An operator looks through the rear of a pyrometer at a reticle and adjusts the eyepiece to suit his sight. This part holds the eye lens and makes that adjustment. Positions are from the rear face of a fixed aluminium sleeve, at mid adjustment.

- The sleeve is threaded M12 × 1 for its first 6 mm, then has a smooth 12.7 mm bore. The reticle's glass begins 39 mm in.
- The eye lens is 9 mm across, 3 mm thick, with a focal length of 30 mm. Its rear rim sits 9 mm inside the sleeve.
- Adjustment is 2 mm each way, by turning. The tube must not come out at the end.
- An eye cup with an M12 × 1 thread, 6 mm deep, goes on the rear and is locked there with thread compound of low strength, so that it turns the tube both ways. Its front face is 2 mm behind the sleeve and stops the inward travel.
- The setting must stay put when released.
- Inner surfaces must not glare.
- 1,000 pieces a year.

Two millimetres each way with a 30 mm lens gives 1,000 × 2/30² = 2.2 dioptres, and the M12 × 1 thread does it in two turns.

The tube is turned from brass, which runs smoothly in the sleeve's aluminium thread with a little grease, and blackened against glare. The rear 6 mm of its thread is kept free of grease, so that the eye cup's compound holds.

One thread, 14.5 mm long, serves both the sleeve and the eye cup. In front of it the tube widens to a 12.65 mm head. This guides it in the smooth bore with 0.05 mm of play, and its rear shoulder meets the threaded part of the sleeve after 2 mm, so the tube cannot be unscrewed out. A 1.5 mm relief lets the thread finish before the shoulder.

A groove in the head takes an O-ring of 1 mm cord. The gap is 0.85 mm, so it is squeezed 15%, and its drag holds the setting.

The lens drops into a 9.1 mm bore from the front and is bonded against the step to the 8 mm sight bore.

The part in build123d (millimetres):

```python
"""Eyepiece tube. Thread and drag ring are greased, except the rear 6 mm of thread, where the eye cup is locked.

Z points forward from 0 at the tube's own rear face, 8 mm behind the sleeve's at mid adjustment.
Names in _Z are places on the instrument, where the sleeve's rear face is at -22.
"""

from build123d import *

PLAY = 0.05  # sliding fits, taken off the shaft
SLIP = 0.1  # spigots and glass seats
RELIEF = 1.5
SLEEVE_Z = -22
SLEEVE_BORE = 12.7
SLEEVE_NUT = 6
DIOPTRE = 2
EYE_M = 12
CUP_NUT = 6
CUP_END_Z = SLEEVE_Z - DIOPTRE
EYE_Z, HEAD_Z, EYE_L, EYE_BORE = CUP_END_Z - CUP_NUT, SLEEVE_Z + SLEEVE_NUT + DIOPTRE, 25, 8
OCULAR_D = 9
OCULAR_Z = -13
EYE_SEAL_Z = -8.5
EYE_SEAL = (11, 1.5)


def section(*corners):
    """Half section of a round piece: corners are (diameter, z) or (diameter, z, chamfer)."""
    with BuildSketch() as half:
        Polygon(*[(d / 2, z) for d, z, *_ in corners], align=None)
        for d, z, size in [c for c in corners if len(c) == 3]:
            chamfer(half.vertices().sort_by_distance((d / 2, z))[0], size)
    return Plane.XZ * half.sketch


def groove(d, root, z, width):
    """The four corners of a groove, in rising order."""
    return [(d, z), (root, z), (root, z + width), (d, z + width)]


d, head, seat = SLEEVE_BORE - PLAY, HEAD_Z - EYE_Z, OCULAR_Z - EYE_Z
with BuildPart() as p:
    revolve(section((EYE_BORE, 0), (EYE_M, 0, 0.7), *groove(EYE_M, EYE_M - 1.4, head - RELIEF, RELIEF)[:3], (d, head),
                    *groove(d, EYE_SEAL[0], EYE_SEAL_Z - EYE_Z, EYE_SEAL[1]), (d, EYE_L, 0.3),
                    (OCULAR_D + SLIP, EYE_L), (OCULAR_D + SLIP, seat), (EYE_BORE, seat)), Axis.Z)

result = p.part
```
